A robot finds its place by a camera that looks at the ceiling. The camera sits on the flat plastic roof of the robot's head, and this part is its housing.

1. The camera is 28 x 28 mm and 12 mm high, with a lens that rises to 28 mm above the roof.
2. A round acrylic pane, 61 mm across and 2 mm thick, closes the top. It must lie flush, so that no dust collects, and is sealed in.
3. Three M3 screws come up through the 3 mm roof on a 55 mm circle, and reach about 4.5 mm into the part. None may show outside.
4. An emergency stop button stands 80 mm away. A hand that misses it may land here with 200 N.
5. The button, 31 mm across, must stay free to grasp.
6. Daily wiping with disinfectant. 500 a year.

Everything here is round, and 500 a year would hardly repay a mould, so the housing is turned from thick aluminium tube, tapped from below and powder coated.

The bore is 46 mm, since the square camera measures 40 mm over its corners. The outside is 64 mm, which leaves a wall of 9 mm. The M3 threads stand in that wall, 7 mm deep, and stay out of sight.

The height is 32 mm. The pane's seat takes the top 2 mm, so the lens ends 2 mm below the acrylic. The seat is 61.4 mm across: 0.2 mm all round for the sealant, and an outer lip of 1.3 mm. Below the pane a ledge 7.5 mm wide carries it, so that a misplaced hand presses it onto metal.

With a radius of 32 mm, the housing leaves more than 30 mm between itself and the stop button.

The part in CadQuery (millimetres):

```python
"""Turret."""

import cadquery as cq

PANE_T = 2
TURRET_D = 64
TURRET_H = 32
TURRET_SEAT = 61.4
TURRET_BORE = 46
TURRET_SCREW_R = 27.5
TURRET_THREAD = 7


def bore(d, depth):
    """Screw holes from the underside, the first at the front."""
    return (
        cq.Workplane("XY")
        .polarArray(TURRET_SCREW_R, -90, 360, 3)
        .circle(d / 2)
        .extrude(depth)
    )


result = (
    cq.Workplane("XY")
    .circle(TURRET_D / 2)
    .circle(TURRET_BORE / 2)
    .extrude(TURRET_H)
    .cut(cq.Workplane("XY").workplane(offset=TURRET_H - PANE_T).circle(TURRET_SEAT / 2).extrude(PANE_T))
    .cut(bore(3, TURRET_THREAD))
    .cut(bore(2.5, TURRET_THREAD + 1.5))
)
```
